Fingers pull this handle to drive the blade of a pair of pruning shears. All positions are from the pivot axis: x back, y up, in mm, tool shut.

- Blade tang: 3 thick, centred, underside at y = -13.5 dropping to -15.5 from x = 26, end at x = 49.2. It has 4.1 holes at (22.5, -8.5) and (45, -9).
- Return spring capsule: round end of 6.3 radius about (36.5, -2.7), pushing with up to 33 N and rocking 21°; body 10.6 across.
- Soft finger grip on the back, with barbed studs, 4.5 across at x = 68, 80 and 137.5, and 7 across at 92 and 123.
- Jaw: 4 thick, flat against one side of the blade. It swings past this handle's front as the tool opens 32°, and there stays within 16.5 of the pivot axis.
- Load: 400 N upward at x = 105, without lasting bend.
- The front finger must not slide toward the blade.
- Rain and sap.

We need 100,000 a year.

The squeeze bends this handle most where the solid head meets the hollow neck, so that change of section shapes the part. It is an A380 die casting, painted. The channel starts with a wall that leans 35 degrees from upright and 2.5 mm fillets instead of a square step, and the neck's floor is thickened toward the head. The first stud hole is 17 mm behind the top of that wall. I estimate about 58 MPa there at 400 N, still to be tested.

The blade's slot opens upward, except at the tang's end, and tapers 0.6 degrees a side. Its floor pushes on the tang, and two M4 screws, with nuts in hexagon pockets, clamp the cheeks. The screw heads are sunk 1.5 mm.

The spring rocks in an oval pocket with a spherical seat, 16.6 mm long because the capsule swings 21 degrees here. The head's underside drops into a guard in front of the first finger. A cored hollow lightens the guard, but the walls are not even: the cheeks beside the blade are 7.5 mm thick, and the neck's back thins to about 1.9 mm. The first castings must be cut up to look for pores in the head.

CAD program (FreeCAD, mm):

```python
"""Lower handle."""

from math import atan, cos, degrees, radians, sin, tan
import FreeCAD as App
import Part
from FreeCAD import Vector

BLADE_T = 3
TANG_END = 49.2
BLADE_TANG_TAIL = -4.7
BLADE_HEEL_FOOT, BLADE_TANG_FOOT, FOOT_RAMP = -13.5, -15.5, (14, 26)
LOWER_SCREWS = [(22.5, -8.5), (45, -9)]
HANDLE_W, HANDLE_EDGE_R = 18, 0.7
GATE_LAND = 1.5  # a flat on the nose, where the gate is cut off
PLAN = [(48, HANDLE_W / 2), (64, 9.8), (84, 10.5), (105, 9.7), (125, 8.4), (140, 7.1), (147.5, 5.7), (151.5, 3.5), (153, 0)]  # x, half width
SCREW_L, SCREW_SUNK, SCREW_HOLE_D, SINK_D = 16, 1.5, 4.1, 8  # DIN 965 M4, 90 degree head
NUT_H = 3.2
NUT_POCKET_AF = 7.25
NUT_TURN = 30
HEAD_Z = SCREW_SUNK - HANDLE_W / 2
NUT_Z = HEAD_Z + SCREW_L - NUT_H  # screw and nut draw both cheeks onto the tang
LOWER_NOSE = (11.6, -14.2)
LOWER_THROAT = (15.9, -8.8)
LOWER_RIM = [(48, 1.5), (58.5, -2.1), (68, -3.6), (84, -4.1), (102, -3), (120, -2.6), (131, -3.8), (141, -8), (147.6, -14), (150, -18.8), (148.6, -22)]
LOWER_DECK = [(34, 0.3, 60), (17.3, 0)]
FINGER_GUARD = [(23.6, -28, 3.5), (33.3, -19.9, 22)]
TANG_DRAFT, CORE_DRAFT, TANG_PLAY = 0.6, 2, 0.3
SLOT_END, SLOT_ROOF, FLOOR_END = TANG_END + TANG_PLAY, BLADE_TANG_TAIL + 1, 44
SLOT_SIDES = (-BLADE_T / 2, BLADE_T / 2, TANG_DRAFT)
LOWER_CORES = [
    ([(FLOOR_END - 1, -45), (SLOT_END + 0.7, -45), (SLOT_END, SLOT_ROOF, 3.5), (FLOOR_END - 0.3, SLOT_ROOF)], *SLOT_SIDES),  # the end of the blade's tang
    ([(14.5, -45), (26, -45), (25, -18, 2), (15.5, -17, 1)], -4, 4, CORE_DRAFT)]  # lightens the finger guard
BLADE_SLOT = ([(0, 10), (FLOOR_END + 0.4, 10), (FLOOR_END, BLADE_TANG_FOOT), (FOOT_RAMP[1] - 1, BLADE_TANG_FOOT),
               (FOOT_RAMP[0] - 1, BLADE_HEEL_FOOT - TANG_PLAY), (0, BLADE_HEEL_FOOT - TANG_PLAY)], *SLOT_SIDES)  # open upward
CHANNEL_START = (50.8, 0.3)  # a point of its front wall
CHANNEL_RAKE, RAMP_R = 0.7, 2.5  # the front wall is a filleted ramp, which tapers the head into the neck
GRIP_WALL, SPINE_WALL, SPINE_PLAY = 1.5, 1.9, 0.05
NECK_WALL, NECK_END, NECK_FADE = 0.8, 105, 40  # the channel's walls thicken toward the head
NECK_FLOOR = 1.5  # and the floor, which the squeeze stretches, by so much more
LOWER_ROWS = [
    (45, -17.7, 46, -18.8), (48.5, -13.7, 50, -19.3), (53, -10.1, 55, -20), (61, -8.4, 62, -20.8), (72, -8.5, 72, -21.1),
    (85, -8.8, 85, -21), (100, -8.3, 100, -19.5), (112, -7.7, 112, -17.6), (123, -7.5, 122.5, -16.6), (133, -9.3, 131, -17.5),
    (141, -12.8, 138, -19.9), (145, -17.3, 143, -21.6), (146.6, -21.2, 145.8, -22.4)]
LOWER_STUDS = [(92, -8, 7), (123, -6, 7), (137.5, -9.2, 4.5), (68, -14, 4.5), (80, -14.5, 4.5)]  # the last two stand clear of the neck's root
STUD_L = 14
STUD_TAPER = 0.5
STUD_PLAY = 0.1
BOSS_WALL = 1.7
SPRING_X, POCKET_W = 36.5, 13
POCKET_ENDS, POCKET_DEPTH = (29, 45.6), 1.7  # depth from the ball's centre
BALL_Y = -2.7
BALL_R = 6.3
SEAT_PLAY = 0.15


def path(corners):
    """Lines from the first corner to the last; a corner's third number is its radius."""
    points = [Vector(c[0], c[1], 0) for c in corners]
    edges = []
    here = points[0]
    for i in range(1, len(corners) - 1):
        point = points[i]
        if len(corners[i]) > 2:
            r = corners[i][2]
            back = (points[i - 1] - point).normalize()
            ahead = (points[i + 1] - point).normalize()
            half = back.getAngle(ahead) / 2
            setback = r / tan(half)
            start, end = point + back * setback, point + ahead * setback
            middle = point + (back + ahead).normalize() * (r / sin(half) - r)
            edges.append(Part.LineSegment(here, start).toShape())
            edges.append(Part.Arc(start, middle, end).toShape())
            here = end
        else:
            edges.append(Part.LineSegment(here, point).toShape())
            here = point
    edges.append(Part.LineSegment(here, points[-1]).toShape())
    return edges


def spline(points):
    curve = Part.BSplineCurve()
    curve.interpolate([Vector(x, y, 0) for x, y in points])
    return curve.toShape()


plan_curve = Part.BSplineCurve()
plan_curve.interpolate(Points=[Vector(x, 0, w) for x, w in PLAN], InitialTangent=Vector(1, 0, 0), FinalTangent=Vector(0, 0, -1))


def half_width(x):
    if x <= PLAN[0][0]:
        return HANDLE_W / 2
    low, high = plan_curve.FirstParameter, plan_curve.LastParameter
    for _ in range(40):
        middle = (low + high) / 2
        if plan_curve.value(middle).x < x:
            low = middle
        else:
            high = middle
    return plan_curve.value(low).z


def crowned(rows, wall=0, reach=0, neck=0, floor=0):
    """A round-backed body through a grip's sections, less a wall. It starts 1 inside the handle, and runs on by reach, with draft."""
    sections = []
    for x, y, crown_x, crown_y in rows:
        seam, rise = Vector(x, y, 0), Vector(crown_x - x, crown_y - y, 0)
        fade = min(1, max(0, NECK_END - x) / NECK_FADE)
        w, h = half_width(x) - wall - neck * fade, rise.Length - wall - (neck + floor) * fade + 1
        rise.normalize()

        def point(z, high):
            return seam + rise * (high - 1) + Vector(0, 0, z)

        half = [(w, 0), (0.97 * w, 0.9 * h), (0.75 * w, 1.15 * h)]
        arch = Part.BezierCurve()
        arch.setPoles([point(z, high) for z, high in half] + [point(-z, high) for z, high in half[::-1]])
        foot = [point(side * (w + 0.05 * reach), -reach) for side in (-1, 1)] if reach else []
        base = Part.makePolygon([point(-w, 0), *foot, point(w, 0)])
        sections.append(Part.Wire([arch.toShape(), *base.Edges]))
    return Part.makeLoft(sections, True, False, False, 8)


def stud_cone(x, seat, r):
    """A cone down from a stud's seat."""
    top = Vector(x, seat, 0)
    cone = Part.makeCone(r, r + STUD_TAPER, STUD_L, top, Vector(0, -1, 0))
    return cone.rotated(top, Vector(0, 1, 0), 90)  # its seam faces a side wall


def channel(rows, studs):
    """The handle's hollow, round the bosses for the grip's studs."""
    normal = Vector(1, CHANNEL_RAKE, 0)
    behind = (
        Part.makeBox(200, 200, 200, Vector(0, -100, -100))
        .rotated(Vector(0, 0, 0), Vector(0, 0, 1), degrees(atan(CHANNEL_RAKE)))
        .translated(Vector(*CHANNEL_START, 0))
    )
    hollow = crowned(rows[2:-2], GRIP_WALL + SPINE_WALL, 12, NECK_WALL, NECK_FLOOR).common(behind)
    front = next(f for f in hollow.Faces if isinstance(f.Surface, Part.Plane) and f.normalAt(0, 0).cross(normal).Length < 1e-4)
    ramp_edges = sorted(front.Edges, key=lambda e: e.CenterOfMass.y)[:-1]  # all but the top one
    hollow = hollow.makeFillet(RAMP_R, ramp_edges)
    for x, seat, d in studs:
        hollow = hollow.cut(stud_cone(x, seat, d / 2 + BOSS_WALL))
    return hollow


def core(corners, z0, z1, angle, root, depth=-60):
    """A slot in a handle's head, which opens from its root with draft."""
    spread = abs(depth) * tan(radians(angle))
    section = [(root, z0), (root, z1), (root + depth, z1 + spread), (root + depth, z0 - spread), (root, z0)]
    sides = Part.Face(Part.makePolygon([Vector(-30, y, z) for y, z in section])).extrude(Vector(100, 0, 0))
    outline = Part.Face(Part.Wire(path([*corners, corners[0]])))
    return outline.translated(Vector(0, 0, -HANDLE_W / 2)).extrude(Vector(0, 0, HANDLE_W)).common(sides)


def spring_pocket():
    """An oval pocket with a round seat, in which the capsule rocks."""
    (front, rear), floor = POCKET_ENDS, BALL_Y - POCKET_DEPTH
    depth = 2 - floor
    seat = (
        Part.makeSphere(BALL_R + SEAT_PLAY, Vector(SPRING_X, BALL_Y + SEAT_PLAY, 0))
        .common(Part.makeBox(20, 20, 20, Vector(SPRING_X - 10, floor - 20, -10)))
    )
    r = POCKET_W / 2
    floor_r = r - depth * tan(radians(2))
    x0, x1 = front + r, rear - r
    section = [(2, -r), (2, r), (floor, floor_r), (floor, -floor_r), (2, -r)]
    middle = Part.Face(Part.makePolygon([Vector(x0, y, z) for y, z in section])).extrude(Vector(x1 - x0, 0, 0))
    half_section = [(2, 0), (2, r), (floor, floor_r), (floor, 0), (2, 0)]
    ends = []
    for x, side in ((x0, -1), (x1, 1)):
        half = Part.Face(Part.makePolygon([Vector(x, y, z) for y, z in half_section]))
        ends.append(half.revolve(Vector(x, 0, 0), Vector(0, side, 0), 180))
    oval = middle.multiFuse(ends).removeSplitter()
    return oval.fuse(seat)


def hexagon(x, y, z, af):
    r = af / 2 / cos(radians(30))
    angles = [radians(NUT_TURN + 60 * i) for i in range(6)]
    points = [Vector(x + r * cos(a), y + r * sin(a), z) for a in angles]
    return Part.makePolygon([*points, points[0]])


def screw_seat(x, y):
    """A countersink on one side and a hexagon pocket on the other."""
    r, sink, rim = SCREW_HOLE_D / 2, SINK_D / 2, HEAD_Z + 0.2
    start, end = -HANDLE_W / 2 - 0.5, HANDLE_W / 2
    profile = [(0, start), (sink, start), (sink, rim), (r, rim + sink - r), (r, end), (0, end), (0, start)]
    screw = (
        Part.Face(Part.makePolygon([Vector(x + px, y, pz) for px, pz in profile]))
        .revolve(Vector(x, y, 0), Vector(0, 0, 1), 360)
    )
    depth = HANDLE_W / 2 - NUT_Z + 0.5
    mouth_af = NUT_POCKET_AF + 2 * depth * tan(radians(1))
    nut = Part.makeLoft([hexagon(x, y, NUT_Z, NUT_POCKET_AF), hexagon(x, y, NUT_Z + depth, mouth_af)], True, True)
    return screw.fuse(nut)


# A die-cast channel, whose round back fills the grip.
plan_x, plan_w = PLAN[0]
plan_head = Part.makePolygon([Vector(plan_x, 0, -plan_w), Vector(0, 0, -plan_w), Vector(0, 0, plan_w), Vector(plan_x, 0, plan_w)])
plan_side = plan_curve.toShape()
plan_wire = Part.Wire([*plan_head.Edges, plan_side, plan_side.mirror(Vector(0, 0, 0), Vector(0, 0, 1))])
plan = Part.Face(plan_wire).translated(Vector(0, -60, 0)).extrude(Vector(0, 120, 0))

seam = [row[:2] for row in LOWER_ROWS]
nose_end = (LOWER_NOSE[0], LOWER_NOSE[1] - GATE_LAND)
side_view = Part.Wire([
    spline(seam),
    *path([seam[-1], LOWER_RIM[-1]]),
    spline(LOWER_RIM),
    *path([LOWER_RIM[0], *LOWER_DECK]),
    Part.Arc(Vector(*LOWER_DECK[-1], 0), Vector(*LOWER_THROAT, 0), Vector(*LOWER_NOSE, 0)).toShape(),
    *path([LOWER_NOSE, nose_end]),
    *path([nose_end, *FINGER_GUARD, seam[0]]),
])

body = Part.Face(side_view).translated(Vector(0, 0, -HANDLE_W)).extrude(Vector(0, 0, 2 * HANDLE_W)).common(plan)
rounded = [
    e for e in body.Edges
    if e.BoundBox.XLength > 0.01 or e.BoundBox.YLength > 0.01 and e.CenterOfMass.x < 20
]
body = body.makeFillet(HANDLE_EDGE_R, rounded)
body = body.fuse(crowned(LOWER_ROWS[1:-1], GRIP_WALL + SPINE_PLAY))

body = body.cut(channel(LOWER_ROWS, LOWER_STUDS))
body = body.cut(core(*BLADE_SLOT, BLADE_TANG_FOOT - 0.1, 30))
for sizes in LOWER_CORES:
    body = body.cut(core(*sizes, SLOT_ROOF + 0.1))
body = body.cut(spring_pocket())
for x, y in LOWER_SCREWS:
    body = body.cut(screw_seat(x, y))
for x, seat, d in LOWER_STUDS:
    body = body.cut(stud_cone(x, seat, d / 2 + STUD_PLAY))

result = body.removeSplitter()
Part.show(result)
```
